This part holds the stepper motor of a syringe pump at the right distance from the lead screw's gear. Heights are from the base pan, the rest from the vertical plane through the screw. The motor's axis is 15.5 mm in front and 11.8 up. The motor has a 20 mm square face, a 15 mm pilot and four M2 threads, 2.5 deep, on a 16 mm square. An 11 mm gear hub starts 3.5 mm from its face. Two 4 mm dowels from the bearing block lie 14 behind, at 4.5 and 28.5 up. M3 screws come up through the pan 3 in front and 8.5 behind. The syringe holder stands on top at 34.5 with M3 screws 9 in front and 9 behind, and presses down with up to 80 N. The cover leaves 35.7 mm of height, but only 24.7 from 23 mm forward. We need 300 a year.

The gears mesh only if the motor's pilot and the dowels keep their distance, so I cut the pilot bore, screw holes and dowel holes in one set-up through a flat aluminium plate. It is milled from 6061 and 6 mm thick. An M2 x 8 screw then reaches 2 mm into the motor, and an M3 thread in the edge keeps 1.5 mm of metal on each side.

The pilot bore is 15.05 mm and goes right through, which gives the 11 mm hub room to turn inside the plate. The dowel holes are 4.02 mm, a slip fit, so the motor can be slid on and off. The front 7 mm of the plate is only 23 high, which clears the low part of the cover by 1.7 mm. The step's inside corner has a 4.5 mm radius for the cutter. Four M3 holes, 7.5 deep, take the pan's and the holder's screws.

CAD program (FreeCAD, mm):

```python
"""Motor block."""

import math
import FreeCAD as App
import Part
from FreeCAD import Vector

RIM_Z = 3
AXIS_Y = 80  # the plane of syringe, slot and lead screw
PAN_T = 1.5
FLOOR_Z = RIM_Z + PAN_T
SCREW_Z = 21
DRIVE_X = 75
BLOCK_T = 10
BLOCK_Y = (-20, 18)
BLOCK_H = 34.5
MOTOR_X, MOUNT_T, MOUNT_FRONT, MOUNT_LOW, MOUNT_FOOT_Y = 47, 6, -27, 23, (-3, 8.5)
DOWEL_SLIP = 4.02
DOWELS_AT = [(14, 4.5), (14, 28.5)]
MOTOR_HOLES = 16
PILOT_BORE = 15.05
MODULE = 0.3
PINION_TEETH = 12
WHEEL_TEETH = 96
MESH_ANGLE = 17
CENTRES = MODULE * (PINION_TEETH + WHEEL_TEETH) / 2
MESH = Vector(0, -math.cos(math.radians(MESH_ANGLE)), -math.sin(math.radians(MESH_ANGLE)))
MOTOR_AT = Vector(MOTOR_X, AXIS_Y, SCREW_Z) + MESH * CENTRES
HOLDER_SCREWS_AT = [(MOTOR_X + MOUNT_T / 2, 71), (MOTOR_X + MOUNT_T / 2, 89), (DRIVE_X + BLOCK_T / 2, 64), (98.5, 89)]
CORE = {2: 1.6, 3: 2.5, 4: 3.3, 6: 5}  # tap drills
CLEAR = {2: 2.4, 3: 3.4, 8: 8.2}  # clearance holes


def tap_hole(size, depth, at, way):
    """A tapped blind hole, with the drilled hole under it."""
    thread = Part.makeCylinder(size / 2, depth, at, way)
    drilled = Part.makeCylinder(CORE[size] / 2, depth + size / 2, at, way)
    return thread.fuse(drilled).removeSplitter()


MOTOR_YZ = (MOTOR_AT.y - AXIS_Y, MOTOR_AT.z - FLOOR_Z)
TAP_DEEP = 7.5


def on_block(at, x, z):
    return Vector(at[0] - x, at[1] - AXIS_Y, z)


MOUNT_TAPS = [on_block(at, MOTOR_X, BLOCK_H) for at in HOLDER_SCREWS_AT[:2]]


def mount_outline():
    step = (BLOCK_Y[0], MOUNT_LOW)
    r = 4.5
    arc_start = Vector(0, step[0], step[1] + r)
    arc_mid = Vector(0, step[0] - r + r * math.sqrt(0.5), step[1] + r - r * math.sqrt(0.5))
    arc_end = Vector(0, step[0] - r, step[1])
    straights = Part.makePolygon([
        arc_end,
        Vector(0, MOUNT_FRONT, MOUNT_LOW),
        Vector(0, MOUNT_FRONT, 0),
        Vector(0, BLOCK_Y[1], 0),
        Vector(0, BLOCK_Y[1], BLOCK_H),
        Vector(0, BLOCK_Y[0], BLOCK_H),
        arc_start,
    ])
    corner = Part.Arc(arc_start, arc_mid, arc_end).toShape()
    return Part.Face(Part.Wire(straights.Edges + [corner]))


def cross_hole(diameter, y, z):
    """A hole through the block along x."""
    return Part.makeCylinder(diameter / 2, MOUNT_T + 2, Vector(-1, y, z), Vector(1, 0, 0))


block = mount_outline().extrude(Vector(MOUNT_T, 0, 0))

holes = [cross_hole(PILOT_BORE, *MOTOR_YZ)]
for dy in (-MOTOR_HOLES / 2, MOTOR_HOLES / 2):
    for dz in (-MOTOR_HOLES / 2, MOTOR_HOLES / 2):
        holes.append(cross_hole(CLEAR[2], MOTOR_YZ[0] + dy, MOTOR_YZ[1] + dz))
for y, z in DOWELS_AT:
    holes.append(cross_hole(DOWEL_SLIP, y, z))

for y in MOUNT_FOOT_Y:
    holes.append(tap_hole(3, TAP_DEEP, Vector(MOUNT_T / 2, y, 0), Vector(0, 0, 1)))
for at in MOUNT_TAPS:
    holes.append(tap_hole(3, TAP_DEEP, at, Vector(0, 0, -1)))

for hole in holes:
    block = block.cut(hole)

result = block
Part.show(result)
```
